The user starts a singing bird box by pushing an ornament sideways along the front wall.
- The wall is 0.5 mm thick, with a level slot 15.9 mm long and 2.5 mm high.
- The ornament needs 7 mm of travel in it.
- Chased relief near the slot stands up to 0.9 mm proud; a plain strip borders the slot itself.
- The box's rim overhangs the wall from 6.3 mm above the slot's centre line.
- Inside, a 0.8 mm plate passes the push on. It has two 1.8 mm holes, 3.4 mm apart on the slot's line, for M1.6 x 4 screws, and must be held free to slide.
- Thumb force is about 1 N in use. It should look like a small flying bird in silver, without sharp points.
- Yearly need: 120.

One piece has to be ornament, spacer and runner, so I mill it from nickel silver and plate it.

The runner is 8.9 mm long and 2.3 mm high. In the slot that leaves 7.0 mm of travel and 0.2 mm of height. It reaches 0.1 mm further than the wall is thick, so the inner plate can be screwed tight against it and the slide still moves.

Outside, a boss of 5.6 x 3.8 mm bears on the plain strip. It holds the ornament 1.2 mm off the wall, 0.3 mm clear of the relief.

The bird is about 26 mm across the wings. They lie along the slot, so the thumb pushes on the side of the body and head, which stand 2.3 to 3.5 mm above them. Its body stands up to 6.4 mm thick, and that height is useful: the two M1.6 threads go 4.4 mm deep from the runner's face and still don't break through the surface.

The beak stands out furthest, so it must not prick the thumb. Half as wide, it would end in a tip of about 0.1 mm radius; at this width the tip is rounded to 0.3 mm. Square edges would be sharp too, so the bird's outline is broken by 0.2 mm, front and back. Where the rim is thinnest, at 0.8 mm, that leaves 0.4 mm between the two.

The model, in CadQuery:

```python
"""Slide. It lies on its back: x runs along the slot's centre line, y up the wall and z outward; the wall's face is at z = -1.2."""

import math
import cadquery as cq


def polar(radius, angle, centre=(0, 0)):
    return (centre[0] + radius * math.cos(math.radians(angle)), centre[1] + radius * math.sin(math.radians(angle)))


def bearing(a, b):
    return math.degrees(math.atan2(b[1] - a[1], b[0] - a[0]))


def swung(point, centre, angle):
    return polar(math.dist(point, centre), bearing(centre, point) + angle, centre)


SHEET = 0.5
PITCH, FOOT = 0.2, 0.15  # the relief's grid, and the flare at the foot of each stroke
SLIDE_TILT = -4
RUNNER = (-5.3, 3.6)
RUNNER_H = 2.3
STAND_OFF = 1.2
SLIDE_SCREWS = (-1.7, 1.7)
SLIDE_TAP = 4.4
RUNNER_DEEP = STAND_OFF + SHEET + 0.1
EDGE_BREAK = 0.2  # round the bird's outline, front and back
M16 = 1.6
KNOB = [  # the flying bird of the slide, from its middle
    (4, (0, -0.4, 3.4)), (5.2, (0, 1.9, 1.9)), (5.6, (0, 1.2, 1.4)),  # body, head and beak, which is wide enough for a tip of 0.3 radius
    *((1.4, (s * 0.5, -3, 0.7), (s * 1.1, -5.5, 0.7)) for s in (-2, -1, 0, 1, 2)),
    *(stroke for s in (-1, 1) for stroke in ((1.7, (s * 3, 0.5, 1), (s * 4.5, 1.9, 1), (s * 7, 2.2, 0.9)), (1.4, (s * 3.6, -0.8, 0.9), (s * 6.3, 0.3, 1)),
                                             (1.1, (s * 6.5, 2.1, 0.9), (s * 10, 2.3, 0.9), (s * 12.4, 2.9, 0.5)), (0.8, (s * 6, 0.2, 0.8), (s * 9, 0.7, 0.8), (s * 11.4, 1.6, 0.5)))),
]
KNOB_EDGE = [(0, 3.9, 1.8), (2.4, 2.9, 0.6), (3, 2.2, 0.5), (4.4, 3.1, 1), (10, 3.2, 3), (13.4, 3.7, 0.3), (12.2, 1, 2), (8.5, -0.5, 3), (3.4, -2, 0.6), (2, -3.6, 0.6), (3.2, -6, 0.7), (0, -6.5, 4)]


def bisect(values, x):
    """How many of the sorted values are not above x."""
    low, high = 0, len(values)
    while low < high:
        middle = (low + high) // 2
        if x < values[middle]:
            high = middle
        else:
            low = middle + 1
    return low


def beads(points, gap=0.15):
    """Close points on a smooth curve through the given ones."""
    if len(points) == 1:
        return list(points)
    ends, out = [points[0], *points, points[-1]], []
    for a, b, c, d in zip(ends, ends[1:], ends[2:], ends[3:]):
        count = max(round(math.dist(b[:2], c[:2]) / gap), 1)
        for t in (k / count for k in range(count)):
            out.append(tuple(q + t * (r - p + t * (2 * p - 5 * q + 4 * r - s + t * (3 * (q - r) + s - p))) / 2 for p, q, r, s in zip(a, b, c, d)))
    return [*out, points[-1]]


def steps(start, end, pitch=PITCH):
    count = round((end - start) / pitch)
    return [start + (end - start) * k / count for k in range(count + 1)]


def raised(strokes, us, vs):
    """The ornament's height over each point of the grid."""
    up, down = ([[0.0] * len(vs) for _ in us] for _ in range(2))
    for height, *points in strokes:
        field, widest = up if height > 0 else down, max(p[2] for p in points)
        for u, v, w in beads(points):
            top, reach = abs(height) * (w / widest) ** 0.4, w + FOOT
            for i in range(bisect(us, u - reach), bisect(us, u + reach)):
                for j in range(bisect(vs, v - reach), bisect(vs, v + reach)):
                    field[i][j] = max(field[i][j], top * max(1 - ((us[i] - u) ** 2 + (vs[j] - v) ** 2) / reach ** 2, 0) ** 0.7)
    return [[max(a - b, 0) for a, b in zip(*rows)] for rows in zip(up, down)]


def net(field, error):
    """Triangles of grid points that follow the field within the error: the worst points are taken in until none is left."""
    wide, high, across, worst = len(field) - 1, len(field[0]) - 1, {}, []
    turn = lambda a, b, c: (b[0] - a[0]) * (c[1] - a[1]) - (b[1] - a[1]) * (c[0] - a[0])

    def lay(a, b, c):
        across.update({(a, b): c, (b, c): a, (c, a): b})

    def lift(a, b, c):
        del across[a, b], across[b, c], across[c, a]

    def rate(a, b, c):
        (za, zb, zc), area, best = (field[i][j] for i, j in (a, b, c)), turn(a, b, c), (error, None)
        di, dj = ((zb - za) * (c[1] - a[1]) - (zc - za) * (b[1] - a[1])) / area, ((zc - za) * (b[0] - a[0]) - (zb - za) * (c[0] - a[0])) / area
        sides = [(p, q) for p, q in ((a, b), (b, c), (c, a)) if p[0] != q[0]]
        for i in range(min(a, b, c)[0], max(a, b, c)[0] + 1):
            cuts = [p[1] + (q[1] - p[1]) * (i - p[0]) / (q[0] - p[0]) for p, q in sides if (i - p[0]) * (i - q[0]) <= 0]
            for j in range(math.ceil(min(cuts)), math.floor(max(cuts)) + 1):
                if (off := abs(field[i][j] - za - di * (i - a[0]) - dj * (j - a[1]))) > best[0]:
                    best = (off, (i, j))
        if best[1]:
            entry = (-best[0], best[1], a, b, c)
            place = bisect(worst, entry)
            worst[place:place] = [entry]

    def fan(p, a, b):
        if d := across.get((b, a)):
            square = lambda q: (q[0] - p[0]) ** 2 + (q[1] - p[1]) ** 2
            if turn(p, a, b) == 0 or square(a) * turn(p, d, b) + square(b) * turn(p, a, d) > square(d) * turn(p, a, b):
                lift(b, a, d)
                return fan(p, a, d) + fan(p, d, b)
        return [(p, a, b)] if turn(p, a, b) else []

    new = [((0, 0), (wide, 0), (wide, high)), ((0, 0), (wide, high), (0, high))]
    while True:
        for corners in new:
            lay(*corners)
            rate(*corners)
        while worst and across.get(worst[0][2:4]) != worst[0][4]:
            worst.pop(0)
        if not worst:
            return [(a, b, c) for (a, b), c in across.items() if a < b and a < c]
        _, p, a, b, c = worst.pop(0)
        lift(a, b, c)
        new = fan(p, a, b) + fan(p, b, c) + fan(p, c, a)


def faceted(facets):
    """The solid inside flat facets, which meet along whole sides and are sewn together there."""
    faces = [cq.Face.makeFromWires(cq.Wire.makePolygon([cq.Vector(*p) for p in points], close=True)) for points in facets]
    return cq.Workplane(obj=cq.Solid.makeSolid(cq.Shell.makeShell(faces)))


def embossed(us, vs, face, back, errors):
    """The solid between two fields of heights over the grid."""
    facets, rims = [], []
    for field, error, way in zip((face, back), errors, (1, -1)):
        triangles = net(field, error)
        spot = {p: (us[p[0]], vs[p[1]], field[p[0]][p[1]]) for p in set().union(*triangles)}
        facets += [[spot[p] for p in corners[::way]] for corners in triangles]
        rims.append([[spot[p] for p in sorted(spot) if p[k] == end] for k, end in ((0, 0), (0, len(us) - 1), (1, 0), (1, len(vs) - 1))])
    return faceted(facets + [(a + b[::-1])[::way] for a, b, way in zip(*rims, (1, -1, -1, 1))])


def rounded(corners):
    """An outline through (x, y, radius of that corner)."""
    spots, marks = [cq.Vector(x, y, 0) for x, y, _ in corners], []
    for k, here in enumerate(spots):
        before, after, radius = spots[k - 1] - here, spots[(k + 1) % len(spots)] - here, corners[k][2]
        back, on = before.normalized(), after.normalized()
        half = back.getAngle(on) / 2
        leg = min(radius / math.tan(half), 0.49 * before.Length, 0.49 * after.Length)
        marks.append((here + back * leg, here + (back + on).normalized() * (leg * (1 - math.sin(half)) / math.cos(half)), here + on * leg))
    outline = cq.Workplane("XY").moveTo(marks[-1][2].x, marks[-1][2].y)
    for start, middle, end in marks:
        outline = outline.lineTo(start.x, start.y).threePointArc((middle.x, middle.y), (end.x, end.y))
    return outline.close()


def drill(diameter, depth):
    """A hole's shape, from the origin up to the drill's cone."""
    tip = depth + diameter * 0.3
    return (
        cq.Workplane("XZ")
        .polyline([(0, 0), (diameter / 2, 0), (diameter / 2, depth), (0, tip)])
        .close()
        .revolve(360, (0, 0, 0), (0, 1, 0))
    )


us, vs = steps(-14, 14), steps(-7.4, 5.4)
tilt = lambda u, v, *rest: (*swung((u, v), (0, 0), SLIDE_TILT), *rest)
edge = rounded([tilt(*p) for p in KNOB_EDGE + [(-u, v, r) for u, v, r in KNOB_EDGE[-2:0:-1]]])
# the bird's outline, with its back edge broken
blank = edge.extrude(10).faces("<Z").edges().chamfer(EDGE_BREAK)
land = blank.faces("<Z").val()  # what lies inside the broken edge; beyond it the front falls off at 45 degrees
face = [[h + 0.8 - land.distance(cq.Vertex.makeVertex(u, v, 0)) for v, h in zip(vs, row)]
        for u, row in zip(us, raised([(h, *(tilt(*p) for p in points)) for h, *points in KNOB], us, vs))]
bird = embossed(us, vs, face, [[-10] * len(vs) for _ in us], (0.04, 1)).intersect(blank, clean=False)

knob = cq.Workplane("XY").rect(5.6, 3.8).extrude(-STAND_OFF).edges("|Z").fillet(1)
runner = (  # one corner lies under the broken edge, so the runner starts above it
    cq.Workplane("XY", origin=(sum(RUNNER) / 2, 0, EDGE_BREAK))
    .rect(RUNNER[1] - RUNNER[0], RUNNER_H)
    .extrude(-EDGE_BREAK - RUNNER_DEEP)
    .edges("|Z")
    .fillet(0.5)
)
knob = knob.union(runner).union(bird)
for u in SLIDE_SCREWS:
    knob = knob.cut(drill(M16, SLIDE_TAP).translate((u, 0, -RUNNER_DEEP)))

result = knob
```
